- Weatherproof insulating cover for the core of a pole-mounted 12 kV cutout. Both ends of the core are live and its middle is earthed.
- Datum: the core's centre, z along it. The core is a glass-epoxy rod, 20 mm across and 311 mm long.
- Steel sleeves, 26.9 mm outside, sit on the rod from z = -15 to 15 and from 129.5 to 155.5 at each end.
- Steel bars, 30 × 6 mm, leave the sleeves square to the rod: two toward the fuse at z = ±148, one the opposite way at z = 0.
- Each live end needs at least 320 mm of creepage to the earthed bar, and 120 mm through air. Impulse level: 95 kV.
- No water may reach the rod or its ends.
- The whole cutout may be 100 mm wide.
- Sun, rain, salt, industrial dirt, -40 to +40 °C.
- It carries no load, but follows the rod as it flexes.
- Yearly need: 20,000.

The live and earthed bars are only 142 mm apart along the rod, so 320 mm of creepage has to come from sheds.

- **Sheds:** five in each half, 80 mm across on a 29 mm trunk. Each adds about 44 mm of surface, so a half gives at least 142 + 5 × 44, about 360 mm. They stay inside the 100 mm width.
- **Material and process:** silicone stands sun and salt and flexes with the rod. It is injected over the finished, primed core, so it bonds to the rod and leaves no seam for water.
- **Shed section:** 7 mm at the root and 2 mm at the rim, at a pitch of 20 mm. The taper frees the sheds from a mould that opens sideways, and the 2 mm root radii avoid a sharp corner where they would tear.
- **Hubs:** 38 mm across over the sleeves, which leaves 5.5 mm of rubber on them. A boss 32 mm long seals round each bar.
- **Ends:** 4 mm of silicone closes over the rod and its sleeves.

CAD program (build123d, mm):

```python
"""Housing."""

from math import cos, radians, sin
from build123d import *

BOLT_X = -61
HOUSING_L, TRUNK_D, HUB_D, END_HUB_L, MID_HUB_L, HOUSING_R = 318, 29, 38, 33, 34, 2
SHED_D, SHED_PITCH, SHEDS, LOWEST_SHEDS = 80, 20, 5, (-115, 28)
SHED_RIM, SHED_ABOVE, SHED_BELOW = 2, 4.5, 2.5
BOSS_L, BOSS_W, BOSS_H, END_DISC_D, END_DISC_H = 32, 37, 18, 28, 0.5
ROD_D, ROD_L, SLEEVE_D, SLEEVE_BORE, SLEEVE_L, MID_SLEEVE_L = 20, 311, 26.9, 20.5, 26, 30  # sleeves of DN 20 heavy tube
WELD, CRIMP_D, CRIMP_BORE = 3, 26.4, 19.9
BAR_T, LUG_W, LUG_END, UPPER_LUG_END, LUG_Z, CORNER_R = 6, 30, -75, -87, 148, 3
SADDLE_X = 8  # where lugs and strap end beside their sleeves
STRAP_W, STRAP_KNEE, STRAP_L, STRAP_BEND, STRAP_R, STRAP_NECK = 35, 44, 90, 23, 11, (33, 38)
MOUNT_D, MOUNT_AT, SLOT_W, SLOT_L, SLOT_AT = 13, 42, 14, 20, 70  # M12 bolts of the crossarm bracket, from the knee
RIVET_X = -16
RIVET_HOLE = 6.3
BOLT_HOLE = 8.4
UP = (Align.CENTER, Align.CENTER, Align.MIN)


def go(start, length, angle):
    """The point that lies a length from start, at an angle above +x."""
    return start[0] + length * cos(radians(angle)), start[1] + length * sin(radians(angle))


SLEEVE_SPAN, MID_SLEEVE_SPAN = (ROD_L / 2 - LUG_Z - SLEEVE_L, ROD_L / 2 - LUG_Z), (-MID_SLEEVE_L / 2, MID_SLEEVE_L / 2)
STRAP_PATH = go((STRAP_KNEE, 0), STRAP_L, -STRAP_BEND), (STRAP_KNEE, 0), (SADDLE_X, 0)


def bent(path, thickness, radius, width, corner=0):
    """A strip bent along a path, with the corners of its ends rounded."""
    with BuildPart() as strip:
        with BuildSketch(Plane.XZ):
            with BuildLine():
                FilletPolyline(*path, radius=radius + thickness / 2)
            trace(line_width=thickness)
        extrude(amount=width / 2, both=True)
        if corner:
            ends = [(x, y, z) for x, z in (path[0], path[-1]) for y in (-width / 2, width / 2)]
            fillet([strip.edges().sort_by_distance(end)[0] for end in ends], corner)
    return strip.part


def ring(outside, bore, length):
    with BuildPart() as tube:
        with BuildSketch():
            Circle(outside / 2)
            Circle(bore / 2, mode=Mode.SUBTRACT)
        extrude(amount=length)
    return tube.part


def make_core_rod():
    with BuildPart() as rod:
        Cylinder(ROD_D / 2, ROD_L)
    return rod.part


def sleeve(foot, top):
    """A tube about the middle of its lug or strap, crimped all round where it stands clear of the welds."""
    toe = BAR_T / 2 + WELD
    with BuildPart() as tube:
        add(Pos(0, 0, foot) * ring(SLEEVE_D, SLEEVE_BORE, top - foot))
        for start, length in ((foot, -toe - foot), (toe, top - toe)):
            if length > WELD:
                with Locations((0, 0, start)):
                    Cylinder(SLEEVE_D, length, align=UP, mode=Mode.SUBTRACT)
                add(Pos(0, 0, start) * ring(CRIMP_D, CRIMP_BORE, length))
    return tube.part


def make_sleeve():
    return sleeve(*SLEEVE_SPAN)


def make_middle_sleeve():
    return sleeve(*MID_SLEEVE_SPAN)


def make_lug(end=LUG_END):
    with BuildPart() as lug:
        with BuildSketch() as plan:
            with Locations((end, 0)):
                Rectangle(-end - SADDLE_X, LUG_W, align=(Align.MIN, Align.CENTER))
            fillet(plan.vertices().group_by(Axis.X)[0], CORNER_R)
            Circle(SLEEVE_D / 2, mode=Mode.SUBTRACT)
            with Locations((BOLT_X, 0)):
                Circle(BOLT_HOLE / 2, mode=Mode.SUBTRACT)
        extrude(amount=BAR_T / 2, both=True)
    return lug.part


def make_upper_lug():
    with BuildPart() as lug:
        add(make_lug(UPPER_LUG_END))
        with Locations((BOLT_X + RIVET_X, 0)):
            Hole(RIVET_HOLE / 2)
    return lug.part


def make_mounting_strap():
    with BuildPart() as strap:
        add(bent(STRAP_PATH, BAR_T, STRAP_R, STRAP_W))
        fillet(strap.faces().sort_by(Axis.X)[-1].edges().sort_by(SortBy.LENGTH)[:2], CORNER_R)
        with BuildSketch():  # inside the rubber it is as narrow as the lugs
            Polygon((0, LUG_W / 2), (STRAP_NECK[0], LUG_W / 2), (STRAP_NECK[1], STRAP_W / 2), (0, STRAP_W), align=None)
            mirror(about=Plane.XZ)
            Circle(SLEEVE_D / 2)
        extrude(amount=BAR_T, both=True, mode=Mode.SUBTRACT)
        with BuildSketch(Location((STRAP_KNEE, 0, 0), (0, STRAP_BEND, 0))):
            with Locations((MOUNT_AT, 0)):
                Circle(MOUNT_D / 2)
            with Locations((SLOT_AT, 0)):
                SlotOverall(SLOT_L, SLOT_W)
        extrude(amount=BAR_T, both=True, mode=Mode.SUBTRACT)
    return strap.part


UPPER_END, LOWER_END = Pos(0, 0, LUG_Z), Location((0, 0, -LUG_Z), (180, 0, 0))


def core():
    """What stands in the mould when the housing is injected."""
    return [make_core_rod(), make_mounting_strap(), UPPER_END * make_upper_lug(), LOWER_END * make_lug(),
            UPPER_END * make_sleeve(), LOWER_END * make_sleeve(), make_middle_sleeve()]


trunk, rim = TRUNK_D / 2, SHED_D / 2
with BuildPart() as housing:
    with BuildSketch(Plane.XZ) as half:
        Rectangle(trunk, HOUSING_L - 2 * END_HUB_L, align=(Align.MIN, Align.CENTER))
        with Locations([(0, lowest + k * SHED_PITCH) for lowest in LOWEST_SHEDS for k in range(SHEDS)]):
            Polygon((trunk, -SHED_BELOW), (rim, -SHED_RIM / 2), (rim, SHED_RIM / 2), (trunk, SHED_ABOVE), align=None)
        fillet(half.vertices().group_by(Axis.X)[1].sort_by(Axis.Y)[1:-1], HOUSING_R)
        fillet(half.vertices().group_by(Axis.X)[-1], 0.4 * SHED_RIM)
    revolve(axis=Axis.Z)
    Cylinder(END_DISC_D / 2, HOUSING_L + 2 * END_DISC_H)
    for side in (1, -1, 0):  # hubs over the sleeves, each with a boss round its lug or strap
        with BuildPart(Pos(0, 0, side * (HOUSING_L - END_HUB_L) / 2)) as hub:
            Cylinder(HUB_D / 2, END_HUB_L if side else MID_HUB_L)
            fillet(hub.edges().filter_by(GeomType.CIRCLE), HOUSING_R)
        with BuildPart(Pos(-BOSS_L / 2 if side else BOSS_L / 2, 0, side * (HOUSING_L - BOSS_H) / 2)) as boss:
            Box(BOSS_L, BOSS_W, BOSS_H)
            fillet(boss.edges(), HOUSING_R)
        with Locations((0, 0, side * (ROD_L - SLEEVE_L) / 2)):
            Cylinder(SLEEVE_BORE / 2, SLEEVE_L, mode=Mode.SUBTRACT)
    add(core(), mode=Mode.SUBTRACT)

result = housing.part
```
